The piston drives a small double-acting gripper. Datum: its front face, towards the jaws.

- Runs in a 12.0 mm bore at 3 to 7 bar, sealed by a 9 × 1.5 mm O-ring. The stem guides it.
- A 4.93 mm stem enters 3 mm from the front, sealed by a 4.7 × 1 mm O-ring, and is held by an M3 screw from behind.
- At the rear it locates a clamping washer's 6.8 mm hub, 0.3 mm deep, and backs a ring magnet of 10 mm diameter.
- Its front stops on the bore's floor, which is open inside 7.2 mm. The stop takes a 1.65 kN jolt through the washer.
- From that stop, 3 bar at the front must overcome about 12 N of friction.
- Temperature: −35 to 80 °C.
- 1,000 a year.

Air has to get under the piston when it rests on its stop. So only a nose 8.6 mm across and 0.6 mm high touches the floor, and 3 bar on the ring outside it gives 0.3 × π/4 × (12² − 8.6²) = 16.5 N. The contact ring, from 7.2 to 8.6 mm, carries the jolt at 1,650 / 17.4 = 95 MPa, which 6061-T6 stands.

The piston is turned from bar, with the pilot, lands and both grooves in one chucking so that they run true, and then hard anodised. At 11.8 mm it clears the bore by 0.1 mm a side; only the seal touches. The outer groove is 9.4 mm in diameter and 1.9 mm wide, which squeezes the sliding ring about 12%.

The stem's ring sits behind a 0.5 mm lip of 5.6 mm bore and is pushed straight in. The whole piston is 4.1 mm long.

The model, in build123d:

```python
"""Piston. Along z from its front face. Only the tip of its nose lies on the bore's floor, so the air can lift it off."""

from build123d import *

SEAL_LEAD = 0.3
SMALL_GROOVE_W, SMALL_GROOVE_DEPTH = 1.3, 0.8  # for O-rings of 1 mm cord that lie still
LARGE_GROOVE_W = 1.9
PISTON_GROOVE_D = 9.4
LIP_L = 0.5
PILOT_LIP_D = 5.6
STEM_D = 4.93
PISTON_D, PISTON_NOSE_D, PISTON_NOSE_L, PISTON_LAND = 11.8, 8.6, 0.6, 0.8  # only its seal touches the bore
PILOT_D, PILOT_DEPTH = 4.96, 3
RECESS_D, RECESS_DEPTH, SCREW_HOLE = 7, 0.3, 3.2
TURNED_EDGE = 0.15
STEM_SEAL_AT = LIP_L + SMALL_GROOVE_W / 2
STEM_GROOVE_D = STEM_D + 2 * SMALL_GROOVE_DEPTH
PISTON_L = PISTON_NOSE_L + 2 * PISTON_LAND + LARGE_GROOVE_W
PISTON_SEAL_AT = PISTON_NOSE_L + PISTON_LAND + LARGE_GROOVE_W / 2

r, e = PISTON_D / 2, TURNED_EDGE
with BuildPart() as piston:
    with BuildSketch(Plane.XZ):
        with BuildLine():
            Polyline((PILOT_LIP_D / 2 + SEAL_LEAD, 0), (PISTON_NOSE_D / 2, 0), (PISTON_NOSE_D / 2 + PISTON_NOSE_L, PISTON_NOSE_L),
                     (r - SEAL_LEAD, PISTON_NOSE_L), (r, PISTON_NOSE_L + SEAL_LEAD), (r, PISTON_L - e), (r - e, PISTON_L),
                     (RECESS_D / 2, PISTON_L), (RECESS_D / 2, PISTON_L - RECESS_DEPTH), (SCREW_HOLE / 2, PISTON_L - RECESS_DEPTH),
                     (SCREW_HOLE / 2, PILOT_DEPTH), (PILOT_D / 2, PILOT_DEPTH), (PILOT_D / 2, STEM_SEAL_AT),
                     (PILOT_LIP_D / 2, STEM_SEAL_AT), (PILOT_LIP_D / 2, SEAL_LEAD), close=True)
        make_face()
        with Locations((PISTON_GROOVE_D / 2, PISTON_SEAL_AT)):
            Rectangle(r, LARGE_GROOVE_W, align=(Align.MIN, Align.CENTER), mode=Mode.SUBTRACT)
        with Locations((0, STEM_SEAL_AT)):
            Rectangle(STEM_GROOVE_D / 2, SMALL_GROOVE_W, align=(Align.MIN, Align.CENTER), mode=Mode.SUBTRACT)
    revolve(axis=Axis.Z)

result = piston.part
```
